Heights are from the piston's underside.
- Double-acting piston of a small gripper: 9.45 mm stroke at about 375 mm/s, 2 to 8 bar, up to 63 N.
- Cylinder: 10 mm H8, anodised aluminium, greased.
- Core: a metal hub 4.5 mm across, starting flush with the underside, with a groove 3.6 mm across from 2.7 to 4.2 mm. Its 5.9 mm head starts at 7.0 mm. The joint must be airtight.
- A ring magnet, 9 mm outside, lies on top at 7.0 mm.
- Seal: one O-ring, 7.1 × 1.6 mm.
- At the bottom of the stroke the underside lands on a flat plug. A 1 mm air inlet then faces the piston, centred 2.7 mm up, in a shallow relief around the bore.
- 5 to 60 °C; 20,000 a year.

Acetal slides on the anodised bore without a separate guide ring. I mould it over the hub: it shrinks tight on the metal, and groove and head lock it lengthwise. That seals and fastens in one step.

Lands and seal groove are then turned in one chucking, so no parting line crosses the seal. The groove is 7.2 mm across, which squeezes the 1.6 mm cord by 0.2 mm, and 2.1 mm wide.

The lands are 9.9 mm across and 1.2 mm long on either side. Warming by 40 °C takes about 0.04 mm of their 0.1 mm clearance.

Below them the piston narrows to a 7 mm tail, 2.5 mm long. When it rests on the plug, the tail leaves a ring of space open to the inlet, so air can get under the piston to start it.

The tail's root, at 2.5 mm, has a 0.3 mm radius, because a sharp corner would gather the stress of every landing on the plug. The rib inside the hub's groove starts only 0.2 mm higher, at 2.7 mm, and keeps a square edge that fills the groove. The same radius there would leave a gap at the hub, and only 0.15 mm of the groove's 0.45 mm step to bear on.

The model, in build123d:

```python
"""Piston. It shrinks airtight onto the hub, and is held between the hub's groove and head."""

from build123d import *

SEAL_CORD = 1.6
SEAL_GROOVE_W = 2.1
SLIDING_SQUEEZE = 0.2  # mm off the cord
BORE_D = 10
TURNED_EDGE = 0.3
PISTON_D = 9.9
PISTON_LAND = 1.2
PISTON_EDGE = 0.2
PISTON_TAIL_D = 7
PISTON_TAIL_L = 2.5
PISTON_GROOVE_D = BORE_D - 2 * (SEAL_CORD - SLIDING_SQUEEZE)
PISTON_GROOVE_Z = PISTON_TAIL_L + PISTON_LAND
PISTON_L = PISTON_GROOVE_Z + SEAL_GROOVE_W + PISTON_LAND
HUB_D = 4.5
HUB_GROOVE_D = 3.6
HUB_GROOVE_Z = 2.7
HUB_GROOVE_W = 1.5
ROOT_R = 0.3  # inside corners of the mouldings


def half_section(points, plane=Plane.XZ):
    """Half the section of a round piece or hole, from (diameter, height) pairs."""
    with BuildSketch(plane, mode=Mode.PRIVATE) as section:
        with BuildLine():
            Polyline([(d / 2, z) for d, z in points], close=True)
        make_face()
    return section.sketch


def hub_skin():
    """The hub's outside, as far as the piston covers it."""
    groove_top = HUB_GROOVE_Z + HUB_GROOVE_W
    return [(HUB_D, 0), (HUB_D, HUB_GROOVE_Z), (HUB_GROOVE_D, HUB_GROOVE_Z), (HUB_GROOVE_D, groove_top), (HUB_D, groove_top), (HUB_D, PISTON_L)]


e, groove_top = PISTON_EDGE, PISTON_GROOVE_Z + SEAL_GROOVE_W
with BuildPart() as piston:
    revolve(half_section([
        (PISTON_TAIL_D - 2 * TURNED_EDGE, 0), (PISTON_TAIL_D, TURNED_EDGE), (PISTON_TAIL_D, PISTON_TAIL_L), (PISTON_D, PISTON_TAIL_L),
        (PISTON_D, PISTON_GROOVE_Z), (PISTON_GROOVE_D, PISTON_GROOVE_Z), (PISTON_GROOVE_D, groove_top), (PISTON_D, groove_top),
        (PISTON_D, PISTON_L - e), (PISTON_D - 2 * e, PISTON_L), *reversed(hub_skin()),
    ]), Axis.Z)
    # The tail's root alone: the hub's groove, just above it, stays square
    fillet(piston.edges().filter_by(GeomType.CIRCLE).filter_by_position(Axis.Z, PISTON_TAIL_L - e / 2, PISTON_TAIL_L + e / 2).sort_by(SortBy.RADIUS)[0], ROOT_R)

result = piston.part
```
